Eight legs carry a slat conveyor on which cubes of concrete blocks, 2.5 t each, stand in a row.

What the leg meets, with heights from the floor:
- a foot plate, 8 mm thick and 170 mm square, anchored at its corners;
- the top of the stand at 400 mm;
- rails and cross ties of 80 mm square hollow section, welded to its sides at two levels;
- the chain tracks, which bring the load and stand on the upper cross ties, 130 mm inside the leg's centreline;
- at the conveyor's ends, a 20 mm bearing plate, welded flat against the leg's outer side.

The most heavily loaded leg takes 22 kN downward. Chain pull goes into the upper rails. The floor is washed down at times, and the legs must not fill with water.

Annual need: 240.

Eighty millimetres square follows from the neighbours. With the same width as the rails, the leg lies flush with them, and its flat outer side takes a bearing plate without packing.

The wall can then be thin. In S235 hollow section with a 3 mm wall, 22 kN on about 900 mm² gives 24 MPa. The load comes in off centre, though, through the upper tie, 130 mm inside the leg's centreline. If the leg took that whole moment, 2.9 kNm on a section modulus of 22 cm³ would add 130 MPa. Together that is about 155 MPa, still under the yield of 235 MPa. At this height buckling plays no part. On the 170 mm foot the tube leaves 45 mm all round, room for the weld and for a spanner on the anchors.

The leg is sawn square to 392 mm, which is the 400 mm top less the 8 mm foot. It has no holes. The foot closes it below and a welded cap closes it above, so no water gets in. At 240 a year a stop on the saw is all the tooling it needs. It is painted with the stand.

The part in FreeCAD (millimetres):

```python
"""Stand leg, upright along z. The origin is at the middle of its length, 204 mm above the floor."""

import math
import FreeCAD as App
import Part
from FreeCAD import Vector

STAND_TUBE = (80, 80, 3)
TRACK = (60, 100, 6)
CONVEYOR_TOP = 600
SLAT_H = 40
CHAIN_PITCH = 100
CHAIN_OUT = 35
CHAIN_ROLLER = 50
SPROCKET_TEETH = 10
CHAIN_R = CHAIN_PITCH / 2 / math.tan(math.pi / SPROCKET_TEETH)
SHAFT_Z = CONVEYOR_TOP - SLAT_H - CHAIN_OUT - CHAIN_R
TRACK_TOP = SHAFT_Z + CHAIN_R - CHAIN_ROLLER / 2
STAND_TOP = TRACK_TOP - TRACK[1]
STAND_FOOT_T = 8
STAND_LEG_L = STAND_TOP - STAND_FOOT_T
section = STAND_TUBE
length = STAND_LEG_L


def rounded_bar(w, h, radius):
    """Bar centred on the origin, with its edges along z rounded."""
    bar = Part.makeBox(w, h, length, Vector(-w / 2, -h / 2, -length / 2))
    return bar.makeFillet(radius, [e for e in bar.Edges if e.BoundBox.ZLength > length / 2])


w, h, wall = section
outer = rounded_bar(w, h, 2 * wall)
inner = rounded_bar(w - 2 * wall, h - 2 * wall, wall)

result = outer.cut(inner)
Part.show(result)
```
